Behind the left outer rail of a lift truck's mast stands a hydraulic ram. We need one member that shields it, ties the rail to the mast's head plate and gives the crane a lifting point. 300 a year.

Datum: truck centre line, tail, ground. The rail's back is at y 1,205, from x -350 to -305. The ram stands at x -303, y 1,168 and is 70 mm in diameter at most; above z 1,795 only its 45 mm rod stands. The mast's foot ends at z 115.4, its top is z 2,220. Go no further out than x -350 and no further back than y 1,121; a moving plate, whose outer end is at x -325, passes at y 1,134. The 38 mm thick head plate meets the member at y 1,121, z 1,972, between x -340 and -282, and pulls back with 4 kN.

The sling pulls up with 9 kN at y 1,160; its hook has a 25 mm nose and a 15 mm seat. On the outer side go M6 screws at (y, z) 1,187, 1,955; 1,187, 2,122; 1,158, 2,052, and a stop button's two M4 at 1,145, 1,459 and 1,195, 1,509.

An angle does all three jobs: one leg closes the ram's outer side and meets the rail, the other closes its back and meets the head plate. S355 angle of 100 x 75 x 10 mm, its legs sawn down to 84 x 68, then needs only its holes and welds.

The wall is 10 mm. A 12 mm wall would touch the ram, whose head is 2 mm from both legs; the moving plate passes the rear leg by 3 mm. The head plate's 4 kN acts about 34 mm from the outer leg. Even if only the 38 mm strip behind that plate worked, it would see 215 MPa, below the steel's 355.

The lifting eye is a teardrop, 26 mm wide at z 2,166 and 16 at z 2,190. The nose enters low, and the hook then seats in the narrow top. Behind the leg the ram's rod leaves 14.5 mm, so the nose may reach no more than 14 mm past the leg; a deeper one stops against the rod before it seats, and must not be used. Above the eye remain 22 mm of steel, which 9 kN shears at 20 MPa. The eye is drilled and then broached to shape.

The length of 2,104.6 mm runs from the mast's foot to its top.

The model, in FreeCAD:

```python
"""Left ram guard.

The origin is its outer rear corner at the foot, which stands at x -350, y 1121, z 115.4 in the truck; the axes run the same way.
"""

import math
import FreeCAD as App
import Part
from FreeCAD import Vector

T25 = 25.4
X = Vector(1, 0, 0)
SIDES = (1, -1)
RAIL_D = 130
RAIL_Z = 90
MAST_TOP = 2220
STAGGER = 15
MAST_Y = 1270
RAIL_Y = [MAST_Y + k * STAGGER for k in range(3)]
RAIL_BACK = [y - RAIL_D / 2 for y in RAIL_Y]
SLING_Y, SLING_EYE = 1160, ((2166, 26), (2190, 16))  # height and diameter of its wide and its narrow end; no wider than a drill can open it
GUARD_D, GUARD_W, GUARD_WALL = 84, 68, 10  # the guards tie the outer rails to the mast's head and take its side loads
GUARD_Y = RAIL_BACK[0] - GUARD_D
FOOT_TOP = RAIL_Z + T25
CAP_SCREWS = [(1187, 1955), (1187, 2122)]
LINE_LAMP = (1158, 2052)
STOP_BOX = (1170, 1484)
STOP_BOX_SCREWS = [(STOP_BOX[0] + s * 25, STOP_BOX[1] + s * 25) for s in SIDES]


def polar(radius, degrees, centre=(0, 0)):
    return centre[0] + radius * math.cos(math.radians(degrees)), centre[1] + radius * math.sin(math.radians(degrees))


def mirrored(half):
    """A whole outline from its right half."""
    return [*half, *[(-p[0], *p[1:]) for p in reversed(half) if p[0]]]


def spot(y, z):
    return Vector(0, y - GUARD_Y, z - FOOT_TOP)


(SLING_LOW, SLING_WIDE), (SLING_HIGH, SLING_NARROW) = SLING_EYE
SLING_LEAN = math.degrees(math.asin((SLING_WIDE - SLING_NARROW) / 2 / (SLING_HIGH - SLING_LOW)))
SLING_FLANK = [polar(d / 2, SLING_LEAN, (0, z)) for z, d in SLING_EYE]

w, h = GUARD_W, GUARD_D
corners = [(0, 0), (w, 0), (w, GUARD_WALL), (GUARD_WALL, GUARD_WALL), (GUARD_WALL, h), (0, h), (0, 0)]
profile = Part.Face(Part.makePolygon([Vector(x, y, 0) for x, y in corners]))
guard = profile.extrude(Vector(0, 0, MAST_TOP - FOOT_TOP))

cutters = []
for d, places in ((6, [*CAP_SCREWS, LINE_LAMP]), (4, STOP_BOX_SCREWS)):
    for y, z in places:
        cutters.append(Part.makeCylinder(d / 2, GUARD_WALL, spot(y, z), X))

a, b, c, d = [spot(SLING_Y + u, z) for u, z in mirrored(SLING_FLANK)]
eye = Part.Wire([
    Part.LineSegment(a, b).toShape(),
    Part.Arc(b, spot(SLING_Y, SLING_HIGH + SLING_NARROW / 2), c).toShape(),
    Part.LineSegment(c, d).toShape(),
    Part.Arc(d, spot(SLING_Y, SLING_LOW - SLING_WIDE / 2), a).toShape(),
])
cutters.append(Part.Face(eye).extrude(X * GUARD_WALL))

result = guard.cut(cutters)
Part.show(result)
```
